The arm stands out level from the top of a trolley's upright mast, a 35 mm tube of stainless steel 304, and serves both as the push handle and as the pivot of a 5 kg screen console. From the mast's axis, a rubber grip for a 30 mm bar covers 36 to 204 mm, a clamp with a 30.05 mm bore grips the arm from 210 to 232 mm, an upright 8 mm pin at 213 mm limits the clamp's swing, and an end cap follows the clamp with 0.3 mm of play. People lean on the grip with 300 N, even at its outer end, in all weathers; 400 arms a year.

Grip and clamp both want a 30 mm round, and the arm joins a stainless mast, so it is a piece of 30 × 2 tube in 304, welded on. It is sawn and notched, with no other forming.

With 300 N at the grip's end, the moment at the mast's surface is 300 × (204 − 17.5) = 56 N m, and the console's 50 N adds at most 10. The tube's section modulus is 1,155 mm³, so the stress is 57 MPa, under a third of the yield strength of 304.

The inner end is notched to the mast's 35 mm round. The tube starts 11.5 mm from the mast's axis, which leaves the tips of the notch blunt instead of feathered, easier to weld.

The outer end is cut at 232.3 mm, so the end cap seats on the arm and leaves the clamp its 0.3 mm. An 8 mm hole is reamed through both walls at 213 mm, and holds the stop pin at two places.

CAD program (FreeCAD, mm):

```python
"""Side arm."""

import FreeCAD as App
import Part
from FreeCAD import Vector

UPPER_D = 35
SIDE_ARM_D = 30
SIDE_ARM_WALL = 2
SIDE_ARM_START = 11.5
CLAMP_X = 210
CLAMP_T = 22
SIDE_ARM_END = CLAMP_X + CLAMP_T + 0.3
STOP_PIN = (8, 35)
STOP_PIN_X = CLAMP_X + 3

start = Vector(SIDE_ARM_START, 0, 0)
length = SIDE_ARM_END - SIDE_ARM_START
arm = Part.makeCylinder(SIDE_ARM_D / 2, length, start, Vector(1, 0, 0))
arm = arm.cut(Part.makeCylinder(SIDE_ARM_D / 2 - SIDE_ARM_WALL, length, start, Vector(1, 0, 0)))
notch = Part.makeCylinder(UPPER_D / 2, 2 * SIDE_ARM_D, Vector(0, 0, -SIDE_ARM_D))  # notch for the mast
arm = arm.cut(notch)
pin_hole = Part.makeCylinder(STOP_PIN[0] / 2, 2 * SIDE_ARM_D, Vector(STOP_PIN_X, 0, -SIDE_ARM_D))
arm = arm.cut(pin_hole)

result = arm
Part.show(result)
```
